Please design the fixed gear of a one-stage 50:1 cycloidal reducer, which also has to serve as the outer race of the output bearing. z runs inward from the joint's output face.

- Two discs with 50 lobes, 16.2 mm over the crests, orbit with 0.11 mm throw between z = 4.6 and 8.8. They enter from the rear.
- Fifteen 1.5 mm balls run on a 15.7 mm circle at z = 3.1.
- A shield, 17.36 x 0.3 mm, sits at z = 1.3.
- The housing's 19.2 mm bore starts at z = 2. This part enters it from the front, with an O-ring of 18 x 0.5 mm at the mouth.
- A partition with an 18.195 to 18.203 mm bore starts at z = 7.2. It carries the shaft, so it must be centred on the teeth.
- A thrust washer, 18 x 0.3 mm, is clamped between this part's rear face at z = 8.8 and the partition.
- A 1.96 mm cross pin enters at z = 7.2, no deeper than 8.8 mm from the axis.

Peak torque 0.8 N m; flank pressure about 1,300 MPa. 1,000 a year.

Flank pressure and ball track both call for 100Cr6 at 60 HRC, and making them one piece means no press fit can narrow the track. The blank is turned, its 51 teeth are broached soft, then it is hardened. Track, outside and spigot are ground in one holding centred on the teeth, and the flanks are lapped.

The teeth have 0.5 mm radius with tips on a 16 mm circle. Their gaps reach 16.5 mm, so the broach passes the 16.6 mm bearing bore. A cone at the rear leads the discs in.

Outside, 19.16 mm leaves 0.02 mm a side for adhesive. The O-ring lies in a 0.6 mm groove behind a bead 0.1 mm high, which carries it into the housing. The rear spigot, 18.205 to 18.210 mm, holds the partition 0.002 to 0.015 mm tight. The pin's hole leaves about 0.55 mm of steel behind the tooth gaps.

The model, in CadQuery:

```python
"""Ring gear."""

import math
import cadquery as cq

PRESS = 0.01  # added to the spigot's diameter, so that the partition sits tight
BOND = 0.04
LOOSE = 0.2  # gap between the spigot's shoulder and the partition
LEAD = 0.1  # lead-in chamfer on thin walls
MID_LEAD = 0.2
BARREL_AT = 2
GEAR_BORE = 19.2  # the bonded ring gear and partition back this thin wall
WINDOW_ANGLES = (60, 140, 220, 300)
CROSS_PIN_D, CROSS_PIN_L, CROSS_PIN_R, CROSS_PIN_AT = 2, 1.15, 8.8, 7.2  # keys ring gear and partition from below
PLATE_T = 1
CARRIER_T = 3.4
RACE_D, RACE_AT = 18.4, 1.3
SEAL_ROOM = 0.7
SEAL_BEAD = 0.1  # height and land of the groove's front wall, which carries the O-ring into the barrel
SHIELD_D = 17.4
SHIELD_T = 0.3
RACE_BORE = 16.6
BALL_D = 1.5
BALL_CIRCLE = 15.7
BALL_AT = 3.1
ARCH_R, CONTACT_ANGLE = 0.8, 30  # gothic arch of both raceways
RATIO = 50
TOOTH_TIP_D = 16
TOOTH_R = 0.5
GAP_R = 0.15
SPACER_T = 0.2
PILOT_D = 18.2  # the ring gear's spigot, which centres the partition
CAM_W = 2
GEAR_AT = PLATE_T + CARRIER_T
SPACERS_AT = (GEAR_AT, GEAR_AT + SPACER_T + CAM_W)
CAMS_AT = [depth + SPACER_T for depth in SPACERS_AT]
THRUST_AT = CAMS_AT[1] + CAM_W
TOOTH_CIRCLE_R = TOOTH_TIP_D / 2 + TOOTH_R
GEAR_D = GEAR_BORE - BOND
BEAD_D, SEAL_GROOVE_W = RACE_D + 2 * SEAL_BEAD, SEAL_ROOM - SEAL_BEAD
CROSS_PIN_ANGLE = WINDOW_ANGLES[0]


def polar(radius, angle):
    return radius * math.cos(math.radians(angle)), radius * math.sin(math.radians(angle))


def radial(angle, z, radius=0.0):
    """A plane that faces away from the axis."""
    return cq.Plane(origin=(*polar(radius, angle), z), xDir=(0, 0, 1), normal=(*polar(1, angle), 0))


def turned(*corners):
    """A turned piece, from corners (diameter, z) or (diameter, z, chamfer) of half its section."""
    spots = [cq.Vector(c[0] / 2, c[1], 0) for c in corners]
    outline = []
    for k, (corner, spot) in enumerate(zip(corners, spots)):
        if len(corner) == 3:
            outline += [spot + (near - spot).normalized() * corner[2] for near in (spots[k - 1], spots[(k + 1) % len(spots)])]
        else:
            outline.append(spot)
    return cq.Workplane("XZ").polyline([(p.x, p.y) for p in outline]).close().revolve(360, (0, 0, 0), (0, 1, 0))


def raceway():
    """The outer race's ball track: a gothic arch, about z = 0."""
    outward, axial = polar(ARCH_R - BALL_D / 2, CONTACT_ANGLE)
    middle = BALL_CIRCLE / 2 - outward
    reach = math.sqrt(ARCH_R**2 - axial**2)
    return (
        cq.Workplane("XZ")
        .moveTo(middle - reach, 0)
        .threePointArc((middle, ARCH_R - axial), (middle + reach, 0))
        .threePointArc((middle, axial - ARCH_R), (middle - reach, 0))
        .close()
        .revolve(360, (0, 0, 0), (0, 1, 0))
    )


def ring_teeth():
    """The ring gear's opening: round teeth, one more than the disc has lobes, joined by round gaps."""
    pitch = 360 / (RATIO + 1)
    tooth = cq.Vector(TOOTH_CIRCLE_R, 0, 0)
    along, across = polar(TOOTH_CIRCLE_R, pitch / 2)
    gap_r = along - math.sqrt((TOOTH_R + GAP_R) ** 2 - across**2)
    flank = tooth + (cq.Vector(*polar(gap_r, pitch / 2), 0) - tooth).normalized() * TOOTH_R
    flank_r, flank_angle = math.hypot(flank.x, flank.y), math.degrees(math.atan2(flank.y, flank.x))
    opening = cq.Workplane("XY").moveTo(*polar(flank_r, -flank_angle))
    for k in range(RATIO + 1):
        turn = k * pitch
        opening = opening.threePointArc(polar(TOOTH_TIP_D / 2, turn), polar(flank_r, turn + flank_angle))
        opening = opening.threePointArc(polar(gap_r + GAP_R, turn + pitch / 2), polar(flank_r, turn + pitch - flank_angle))
    return opening.close().extrude(THRUST_AT)


step, recess, pilot = BARREL_AT + SEAL_ROOM, RACE_AT + SHIELD_T, PILOT_D + PRESS
gear = turned(
    (SHIELD_D, RACE_AT),
    (RACE_D, RACE_AT, MID_LEAD),
    # Bead in front of the O-ring, with a ramp over which the ring is stretched
    (RACE_D, BARREL_AT - SEAL_BEAD),
    (BEAD_D, BARREL_AT),
    (BEAD_D, step - SEAL_GROOVE_W),
    (RACE_D, step - SEAL_GROOVE_W),
    (RACE_D, step),
    (GEAR_D, step),
    (GEAR_D, CROSS_PIN_AT - LOOSE, LEAD),
    (pilot, CROSS_PIN_AT - LOOSE),
    (pilot, THRUST_AT, MID_LEAD),
    (0, THRUST_AT),
    (0, GEAR_AT),
    (RACE_BORE, GEAR_AT),
    (RACE_BORE, recess),
    (SHIELD_D, recess),
)
gear = gear.cut(raceway().translate((0, 0, BALL_AT)))
gear = gear.cut(ring_teeth())
# Lead-in for the discs, over the teeth's whole height
gear = gear.cut(
    turned((0, THRUST_AT - TOOTH_R), (RACE_BORE - 2 * TOOTH_R, THRUST_AT - TOOTH_R), (RACE_BORE, THRUST_AT), (0, THRUST_AT))
)
gear = gear.cut(
    cq.Workplane(radial(CROSS_PIN_ANGLE, CROSS_PIN_AT, CROSS_PIN_R)).circle(CROSS_PIN_D / 2).extrude(CROSS_PIN_L)
)

result = gear
```
